- Hangs one camera of a stereo pair below a lander's deck.
- Camera: 0.25 kg, 62 × 44 mm on its mounting face, with two M4 threads 36 mm apart along its line of sight.
- Datum: the deck's underside, where the vertical plane of the camera's mounting face meets it.
- The middle of that face is 134.6 mm below the datum. The camera looks outward and 45 degrees down, within the plane.
- Deck: two M6 threads, 52 mm apart, 19 mm from the plane on the side away from the camera, centred over it.
- A hard landing slows it at 74 m/s², about 18 N on the camera, with up to half of that sideways.
- Used outdoors; two a year.

Two flat faces at right angles are all this needs, so it is one laser-cut strip of 3.04 mm 5052-H32 with a single bend. The alloy takes the tight 3.8 mm inside radius.

The foot is 84 mm wide and 34 mm deep, with two 6.6 mm holes. The upright starts at that width, where bending is greatest, and narrows to a rounded end of 32 mm radius about the camera's middle.

Two 4.5 mm holes lie on a 45 degree line across that end. They set the viewing angle to within 0.8 degrees, the play of the M4 screws over 36 mm, so nothing needs adjusting at assembly. What is left between the two cameras is taken out by calibrating the pair once all screws are tight. About 12 mm of metal stays outside them.

Strength is no issue. In a landing, 18 N acts about 20 mm from the sheet and gives 0.36 N m. The 9 N sideways, 135 mm down, adds 1.2 N m. Over a modulus of 129 mm³ that is 12 MPa in all. The same part serves both cameras, as each hangs on the same side of its upright.

The model, in FreeCAD:

```python
"""Camera hanger, drawn upside down: its foot lies on the deck's underside at Z = 0, and Z points down. The camera's mounting face is at Y = 0."""

from math import cos, radians, sin, tan
import FreeCAD as App
import Part
from FreeCAD import Vector

THIN = 3.04
CLEAR = {3: 3.2, 4: 4.5, 5: 5.5, 6: 6.6, 8: 9, 10: 11, 12: 12.5}
BEND_RADIUS = 1.25  # inside, in thicknesses
DECK_T = 25.4
DECK_TOP = 918
DECK_UNDER = DECK_TOP - DECK_T
GAUGE = 19
CAMERA_Z = 758
CAMERA_TILT = 45
CAMERA_BOLTS = (-18, 18)
HANGER_HALF, HANGER_FOOT, HANGER_BOLTS, HANGER_R = 42, 34, (-26, 26), 32


def inner(t):
    return BEND_RADIUS * t


def outer(t):
    return inner(t) + t


def setback(angle, t):
    return outer(t) * tan(radians(angle / 2))


HANGER_DROP = DECK_UNDER - CAMERA_Z

back = setback(90, THIN)
pivot = outer(THIN)


def bend_arc(radius, start, end):
    """A quarter turn about the bend's axis, in the plane of the hanger's side."""
    reach = radius * cos(radians(45))
    middle = Vector(-HANGER_HALF, back - reach, pivot - reach)
    return Part.Arc(start, middle, end).toShape()


# Foot and bend, from the side
p1 = Vector(-HANGER_HALF, back, 0)
p2 = Vector(-HANGER_HALF, HANGER_FOOT, 0)
p3 = Vector(-HANGER_HALF, HANGER_FOOT, THIN)
p4 = Vector(-HANGER_HALF, back, THIN)
p5 = Vector(-HANGER_HALF, back - inner(THIN), pivot)
p6 = Vector(-HANGER_HALF, back - outer(THIN), pivot)
side = Part.Wire([
    Part.LineSegment(p1, p2).toShape(),
    Part.LineSegment(p2, p3).toShape(),
    Part.LineSegment(p3, p4).toShape(),
    bend_arc(inner(THIN), p4, p5),
    Part.LineSegment(p5, p6).toShape(),
    bend_arc(outer(THIN), p6, p1),
])
foot = Part.Face(side).extrude(Vector(2 * HANGER_HALF, 0, 0))

# Upright, tapering to a round end about the camera's axis
u1 = Vector(-HANGER_HALF, 0, pivot)
u2 = Vector(HANGER_HALF, 0, pivot)
u3 = Vector(HANGER_R, 0, HANGER_DROP)
u4 = Vector(-HANGER_R, 0, HANGER_DROP)
outline = Part.Wire([
    Part.LineSegment(u1, u2).toShape(),
    Part.LineSegment(u2, u3).toShape(),
    Part.Arc(u3, Vector(0, 0, HANGER_DROP + HANGER_R), u4).toShape(),
    Part.LineSegment(u4, u1).toShape(),
])
upright = Part.Face(outline).extrude(Vector(0, THIN, 0))

hanger = foot.fuse(upright).removeSplitter()

for x in HANGER_BOLTS:
    hanger = hanger.cut(Part.makeCylinder(CLEAR[6] / 2, THIN + 2, Vector(x, GAUGE, -1)))
for x in CAMERA_BOLTS:
    at = Vector(x * cos(radians(CAMERA_TILT)), -1, HANGER_DROP + x * sin(radians(CAMERA_TILT)))
    hanger = hanger.cut(Part.makeCylinder(CLEAR[4] / 2, THIN + 2, at, Vector(0, 1, 0)))

result = hanger
Part.show(result)
```
